This part carries the nodding neck of a large show figure on top of an upright post, a 40 mm square tube. Measure from the middle of the post's top.

Two pillow blocks stand on the part, 70 mm to the left and right. Each takes two M10 bolts, 105 mm apart fore and aft. The neck's axis lies 36.5 mm above their feet. A lever blade hangs from the neck, 32 to 42 mm to the left, and reaches far below the part. At this level it sweeps from 34 mm ahead to 38 mm behind. A rod, 54 mm to the left, pulls it fore and aft with up to 1.1 kN.

The neck, blade included, is put on from the front. If the rod ever breaks, the neck must not fall far. Sixty a year.

A flat plate, 160 x 180 mm, joins post and bearings in one piece. The blade has to pass through it, and it comes from the front, so a slot is open at the front edge. The slot is 22 mm wide, which leaves 6 mm on each side of the blade, and it also clears the post by 6 mm.

The slot ends 44 mm behind the middle. In normal running the blade stops about 6 mm short of that. If the rod breaks, the end of the slot catches the blade, and with it the neck, some 7 degrees further down.

The slot leaves the left bearing on an arm 42 mm wide, held only at the rear. About 970 N of the rod's pull acts there, 40 mm above the plate's middle: 39 N m. In 8 mm plate that is about 87 MPa, comfortable for S355. The outline and the four 11 mm holes are cut by laser, and the plate is welded to the post.

The model, in build123d:

```python
"""Saddle."""

import math
from functools import cache
from build123d import *

SADDLE_T = 8
PILLOW_BOLTS = 105
PILLOW_Y = 70


def peg(a, b, d):
    a, b = Vector(a), Vector(b)
    return Solid.make_cylinder(d / 2, (b - a).length, Plane(a, z_dir=b - a))


def bent(points, radii, closed=False):
    """A path through the corners, each rounded by its radius."""
    points = [Vector(p) for p in points]
    corners = range(len(points)) if closed else range(1, len(points) - 1)
    radii = [radii] * len(corners) if isinstance(radii, (int, float)) else radii
    turns = []
    for k, r in zip(corners, radii):
        p = points[k]
        a, b = (points[k - 1] - p).normalized(), (points[(k + 1) % len(points)] - p).normalized()
        half = math.radians(a.get_angle(b)) / 2
        turns.append((p + a * (r / math.tan(half)), p + (a + b).normalized() * (r / math.sin(half) - r), p + b * (r / math.tan(half))))
    edges, here = [], turns[-1][2] if closed else points[0]
    for start, middle, end in turns:
        edges += [Edge.make_line(here, start), Edge.make_three_point_arc(start, middle, end)]
        here = end
    return Wire(edges if closed else [*edges, Edge.make_line(here, points[-1])])


CLEAR = {3: 3.4, 4: 4.5, 5: 5.5, 6: 6.6, 8: 9, 10: 11, 12: 13.5}
Z = Vector(0, 0, 1)


def plate(outline, thickness, holes=(), windows=(), cross=None):
    """Flat plate with round holes (x, y, diameter) and windows; cross: a set screw's hole, from the -x edge to the bore at the origin."""
    with BuildPart() as part:
        with BuildSketch():
            add(outline)
            for x, y, d in holes:
                with Locations((x, y)):
                    Circle(d / 2, mode=Mode.SUBTRACT)
            for window in windows:
                add(window, mode=Mode.SUBTRACT)
        extrude(amount=thickness, dir=Z)
        if cross:
            add(peg((-100, 0, thickness / 2), (0, 0, thickness / 2), cross), mode=Mode.SUBTRACT)
    return part.part


def rounded(points, r=8):
    face = Face(bent(points, r, closed=True))
    return face if face.normal_at().Z > 0 else -face


def drilled(points, d):
    return [(p.X, p.Y, d) for p in points]


SADDLE_BOLTS = [Vector(x * PILLOW_BOLTS / 2, y * PILLOW_Y) for x in (-1, 1) for y in (-1, 1)]


@cache
def make_saddle():
    """The neck's lever blade hangs through its slot, whose end catches the neck if the rod should fail."""
    return plate(rounded([(-72, -90), (88, -90), (88, 90), (-72, 90), (-72, -26), (44, -26), (44, -48), (-72, -48)], 5), SADDLE_T, drilled(SADDLE_BOLTS, CLEAR[10]))


result = make_saddle()
```
